- Closes the open end of a rod lock's cartridge and supports the heels of its two gripping shoes.
- All distances run from the rod's axis, along the cartridge.
- Heels: together a ball of 20.96, centred 29 out and ending at 30.5. They rock by a few degrees, and the shoes widen towards the rod.
- Load from the heels: 1,400 N along the rod, either way. Air also thrusts them outward with 804 N.
- Cartridge tube: 35.92 outside, ends at 28, M34x1 thread inside over its last 9.
- Housing: aluminium, 36 bore round the tube, open at 32.5. Nothing may stand out of it.
- Fitted with a hand tool from outside.
- 6,000 a year.

The 1,400 N should not pass through the thin threaded tube. So the plug has a flange, 35.92 across, from 28 to 32.5, which lies round the centre of the heels and bears directly in the housing. That is 1,400 / (35.9 x 4.2) = 9.3 MPa on the aluminium.

The socket is 21 across and 3 deep. It gives the heels 0.04 of play, and its floor takes the air's thrust. From there the mouth opens to 29.5 so that the shoes can rock.

The M34x1 thread carries only the 804 N. A relief of 32.6 behind it lets the flange seat on the tube's end.

I turn the plug from C45, which stands the heels' pressure better than aluminium, with socket, thread and flange in one chucking. Two 3 mm holes, 28 apart, take a pin spanner. Zinc plating protects the outside.

CAD program (build123d, mm):

```python
"""Heel plug. Closes the cartridge, and leads the load from the shoes' heels into the housing."""

from build123d import *

SQUARE = 65
HALF = SQUARE / 2
EDGE = 0.3
SOCKET_D, SOCKET_FROM, SOCKET_END = 21, 27.5, 30.5
PLUG_THREAD = 34
PLUG_FROM = 21
PLUG_SEAT = 28
PLUG_MOUTH, PLUG_RELIEF = 29.5, (32.6, PLUG_SEAT - 2, PLUG_SEAT)
SPANNER_SPAN, SPANNER_HOLE, SPANNER_L = 28, 3, 3
CROSS_BORE = 36
CAP_D = 35.92


def stub(d, root, end, bevel=0.5):
    """Profile of a pilot or spigot, from its chamfered end to its root."""
    return [(d - 2 * bevel, end), (d, end - bevel if end > root else end + bevel), (d, root)]


PLUG_NECK, PLUG_FLANGE = stub(PLUG_THREAD, PLUG_SEAT, PLUG_FROM, 0.7), stub(CAP_D, PLUG_SEAT, HALF, EDGE)
PLUG_INSIDE = [(PLUG_MOUTH, PLUG_FROM), (SOCKET_D, SOCKET_FROM), (SOCKET_D, SOCKET_END)]


def section(profile):
    """The face inside a closed profile, to revolve about z."""
    with BuildSketch(Plane.XZ) as face:
        with BuildLine():
            Polyline([(d / 2, z) for d, z in profile], close=True)
        make_face()
    return face.sketch


def to_axis(profile):
    """The face between a profile and the axis."""
    return section([(0, profile[0][1]), *profile, (0, profile[-1][1])])


def band(d, start, end, other_d):
    """The section of a groove or plain ring between two diameters."""
    return section([(d, start), (other_d, start), (other_d, end), (d, end)])


with BuildPart() as plug:
    revolve(to_axis(PLUG_NECK + PLUG_FLANGE[::-1]))
    revolve(band(*PLUG_RELIEF, CROSS_BORE), mode=Mode.SUBTRACT)
    revolve(to_axis(PLUG_INSIDE), mode=Mode.SUBTRACT)
    with Locations((0, 0, HALF)), GridLocations(SPANNER_SPAN, 0, 2, 1):
        Hole(SPANNER_HOLE / 2, SPANNER_L)

result = plug.part
```
